Needed: 2,000 a year of the fixed fork of a universal joint that carries a mixer's tray. The tray tips up to 21° in any direction. Datum: the joint's centre, z up.

- Bearings: two dry bushes on the x axis, 7 mm outside, with a 4 mm sleeve and an inner collar 11 mm across and 1 mm thick.
- Between the collars: a cross 17.8 mm square and 12 mm high, with 0.2 mm of play in all.
- Seat: flat at z −17, held by two M4 screws from above at (±5,0), heads 7.6 mm across and 2.2 mm high, and two 2.5 mm spring pins at (0,±4.5).
- The moving fork has ears from y 10 to 15 on both sides, rounded at 7 mm about the centre; they swing 21° about x.
- Load: 380 N upward when someone leans on the tray.

The two bearing bores must be in line, so I mill the fork from 6061-T6 and ream both in one set-up.

The gap between the ears is 20 mm: 17.8 for the cross, 2 for the collars and 0.2 of play. Each ear is 5 mm thick, enough for the 4 mm sleeve, and rounded at 7 mm. The fork is 30 mm wide and 14 mm deep.

The base is 6 mm thick, with its top at z −11. At 21° the inner edge of the moving fork's ear comes to z −10.1 just above the base's edge, so a base 1 mm thicker would touch. The cross's lowest corner comes to z −8.8.

Each ear takes 190 N, 7.5 mm outside its screw, so the base bends with 1,425 N mm. Across the two pin holes 9 mm of depth is left, which gives 1,425 / (9 × 6²/6) = 26 MPa, a tenth of yield.

The part in CadQuery (millimetres):

```python
"""Lower yoke. Bores along x through the origin, the back below."""

import cadquery as cq

M4_CLEAR = 4.5
YOKE_W, YOKE_T, EAR, YOKE_BACK, YOKE_BASE, YOKE_HOLES = 30, 14, 5, 17, 6, 10
BUSH_D = 7
DOWEL_D = 2.5
HEAD_DOWELS = [(0, -4.5), (0, 4.5)]
hole = M4_CLEAR
dowels = HEAD_DOWELS

base = cq.Workplane("XY", origin=(0, 0, YOKE_BASE - YOKE_BACK))

yoke = (
    cq.Workplane("YZ")
    .moveTo(-YOKE_T / 2, 0)
    .lineTo(-YOKE_T / 2, -YOKE_BACK)
    .lineTo(YOKE_T / 2, -YOKE_BACK)
    .lineTo(YOKE_T / 2, 0)
    .threePointArc((0, YOKE_T / 2), (-YOKE_T / 2, 0))
    .close()
    .moveTo(0, 0)
    .circle(BUSH_D / 2)
    .extrude(YOKE_W / 2, both=True)
    .cut(base.box(YOKE_W - 2 * EAR, YOKE_T, YOKE_W, centered=(True, True, False)))
    .copyWorkplane(base)
    .rarray(YOKE_HOLES, 1, 2, 1)
    .hole(hole, YOKE_BASE)
    .pushPoints(dowels)
    .hole(DOWEL_D, YOKE_BASE)
)

result = yoke
```
